An outdoor electronics box on top of a farm robot closes with a flat lid, and this seal lies between them. The box measures 427 × 620 mm outside. Its upper edge is just the bare edge of its walls, three of them 2 mm thick and one 5 mm. Inside its skirt the lid measures 431 × 624 mm. Its corners are notched open, which takes a 3 × 3 mm square out of each corner of that area. Four posts, centred 350 × 550 mm apart and about 12 mm across, stop the lid 4 mm above the walls. The M6 screws into them pass through 8 mm holes in the lid, so it can sit 1 mm off centre. The sheet lid is not very stiff, so the seal must close under a light force. It meets rain, hose washing and sun, and the lid comes off for service. One goes into each of 20 boxes a year.

Narrow wall edges and a flexible lid call for a soft seal, so I use foam. It is a soft closed-cell EPDM foam: open-cell foam would let water through at this squeeze, and EPDM stands up to the sun. At 6 mm thick it is squeezed by 2 mm, a third of its height, when the lid reaches its posts. How well that seals along the lid's long sides needs a spray test.

The frame measures 431 × 624 mm outside, so it fills the lid's skirt and locates itself there. It is glued to the lid and comes away with it.

A 14 mm wide border reaches 2 mm outside the box walls and 12 mm inward from their outer faces. The 2 and 5 mm edges therefore press wholly on the foam even if the lid sits 1 mm to one side, though only 1 mm of foam is then left outside them. At the lid's open corners the foam alone would have no backing over the outermost 1 mm of the box's corners, and up to 1.7 mm with the lid off centre, which nearly spans the 2 mm walls and could leak. So those four notches are filled with polyurethane sealant, flush with the lid's inner face, and the sealant cures before the gasket is glued in. It backs the foam there, and glue holds to it, as it wouldn't to silicone. The opening, 403 × 596 mm, clears the four posts.

It is laser-cut from sheet in one piece, so there are no corner joints to leak. For 20 a year that needs no cutting die.

CAD program (FreeCAD, mm):

```python
"""Lid gasket, of soft closed-cell EPDM foam.

The lid's four corner notches are filled flush with polyurethane sealant, which cures before the gasket is glued in.
"""

import FreeCAD as App
import Part
from FreeCAD import Vector

BOX_LENGTH = 420
BOX_WIDTH = 620
BOX_T = 2
GLAND_WALL_T = 5
LID_PLAY = 2
GASKET_T = 6
GASKET_WIDTH = 14
BOX_OUTSIDE = BOX_LENGTH + GLAND_WALL_T + BOX_T
LID_WIDTH = BOX_WIDTH + 2 * (BOX_T + LID_PLAY)
LID_LENGTH = BOX_OUTSIDE + 2 * (BOX_T + LID_PLAY)


def rounded_block(length, width, height, radius):
    block = Part.makeBox(length, width, height, Vector(-length / 2, -width / 2, 0))
    upright = [e for e in block.Edges if e.BoundBox.ZLength > height / 2]
    return block.makeFillet(radius, upright)


length, width = LID_LENGTH - 2 * BOX_T, LID_WIDTH - 2 * BOX_T
outer = rounded_block(length, width, GASKET_T, 2)
inner = rounded_block(length - 2 * GASKET_WIDTH, width - 2 * GASKET_WIDTH, GASKET_T, 5)
gasket = outer.cut(inner)

result = gasket
Part.show(result)
```
